The rear hand steers and partly carries a 21 kg rescue tool by this part, often in a wet glove, with the thumb on a wheel 0.8 mm in front of it. From its front end, on the axis, a steel stem runs inside for 58.7 mm, tapering from 42 to 40.8 mm. Two M4 threaded holes in the stem, 90° apart, lie 35.7 mm back. Two hoses screw into the stem's end; their fittings fill a 39 mm circle, reach back to 95 mm and must be covered, while the hoses go on to the rear. The part has to slide on over them. -20 to 55 °C, 500 a year.

A sleeve in glass-filled nylon, PA6-GF30, is stiff, warm to the hand and cheap to injection mould. At 128 mm long it covers stem and fittings and gives the whole hand a place.

The bore follows the stem's taper with about 0.35 mm to spare and widens again behind it. So it is narrowest at the stem's end, and two cores can draw, one each way. At the rear it opens to 52 mm, to let the hoses bend. A hose bent to a radius of about 70 mm touches the edge of this mouth and would rub on a sharp corner. So the edge is rounded to a 2 mm radius, which widens the mouth to 54.7 mm at its very end.

Outside, the grip is 47 mm thick at the front. Twelve lengthwise ribs stand out against twisting, by 1.2 mm at the front and 1.8 mm where the flare begins, and a 58 mm flare keeps the hand from slipping off. The plain wall stays between about 2.3 and 3.6 mm. Under the ribs it reaches about 5 mm, so they cool last and may sink slightly, which a grip can bear. Two 4.5 mm holes, drilled after moulding, take the M4 screws.

CAD program (OpenSCAD, mm):

```openscad
// Grip.

$fn = 96;
eps = 0.01;

STEM_D = 42;
STEM_L = 85;
STEM_FLANGE_T = 5;
DRAFT = 0.6;
WHEEL_T = 20;
WHEEL_Z = -STEM_FLANGE_T - 0.5;
GRIP_Z = WHEEL_Z - WHEEL_T - 0.8;
TAPER = 2 * tan(DRAFT);
STEM_END_D = STEM_D - TAPER * (STEM_L + GRIP_Z);
GRIP_SCREW_BEARINGS = [45, 135];
GRIP_SCREW_Z = -62;
GRIP_L = 128;
GRIP_D = 47;
FLARE_D = 58;
FLARE_L = 14;
GRIP_RIBS = 12;
GRIP_RIB_D = 4;
GRIP_MOUTH_R = 2;  // the hoses bend over this edge

GRIP_SCREW_R = (GRIP_D + TAPER * (GRIP_Z - GRIP_SCREW_Z)) / 2;

GRIP_SEAT = -STEM_L - GRIP_Z;
GRIP_WAIST = FLARE_L - GRIP_L;
// (diameter, z) corners
GRIP_ROOM = [
    [STEM_D + 0.35, 0],
    [STEM_END_D + 0.35, GRIP_SEAT],
    [STEM_END_D + 2.5, GRIP_WAIST],
    [FLARE_D - 11, 6 - GRIP_L],
    [FLARE_D - 6, -GRIP_L]
];

// Points of an arc from angle a to angle b, both ends included.
function arc(centre, r, a, b, steps = 24) =
    [for (i = [0:steps]) let (t = a + (b - a) * i / steps) centre + r * [cos(t), sin(t)]];

module grip_body() {
    waist = [(GRIP_D - TAPER * GRIP_WAIST) / 2, GRIP_WAIST];
    flare = [FLARE_D / 2, 2.5 - GRIP_L];
    // the flare leaves the drafted side at a tangent
    normal = [cos(DRAFT), sin(DRAFT)];
    chord = flare - waist;
    flare_r = (chord * chord) / (2 * (chord * normal));
    centre = waist + flare_r * normal;
    flare_end = 360 + atan2(flare[1] - centre[1], flare[0] - centre[0]);

    rotate_extrude()
        polygon(concat(
            [[0, 1], [(GRIP_D - TAPER) / 2, 1]],
            arc(centre, flare_r, 180 + DRAFT, flare_end),
            [[FLARE_D / 2 + 0.05, -GRIP_L], [0, -GRIP_L]]
        ));
}

module rib() {
    height = GRIP_L - 2;
    rotate([0, -DRAFT, 0])
        translate([0, 0, 1 - height])
            cylinder(h = height, d1 = GRIP_RIB_D + TAPER / 2 * height, d2 = GRIP_RIB_D);
}

module grip_shape() {
    difference() {
        union() {
            grip_body();
            for (i = [0:GRIP_RIBS - 1])
                rotate([0, 0, i * 360 / GRIP_RIBS])
                    translate([GRIP_D / 2 - 0.8, 0, 0])
                        rib();
        }
        // above
        translate([-FLARE_D, -FLARE_D, 0])
            cube([2 * FLARE_D, 2 * FLARE_D, 5]);
    }
}

// The room inside, with its mouth rounded over.
module grip_room() {
    corners = [for (p = GRIP_ROOM) [p[0] / 2, p[1]]];
    throat = corners[3];
    mouth = corners[4];
    lean = atan2(mouth[0] - throat[0], throat[1] - mouth[1]);
    centre = mouth + GRIP_MOUTH_R * [tan((90 - lean) / 2), 1];

    rotate_extrude()
        polygon(concat(
            [[0, eps], [corners[0][0], eps]],
            [for (i = [0:3]) corners[i]],
            arc(centre, GRIP_MOUTH_R, 180 + lean, 270),
            [[centre[0], -GRIP_L - eps], [0, -GRIP_L - eps]]
        ));
}

holes = true;

difference() {
    grip_shape();
    grip_room();

    if (holes)
        for (bearing = GRIP_SCREW_BEARINGS)
            rotate([0, 0, bearing])
                translate([GRIP_SCREW_R + 1, 0, GRIP_SCREW_Z - GRIP_Z])
                    rotate([0, -90, 0])
                        cylinder(h = 1 + 6, d = 4.5);
}
```
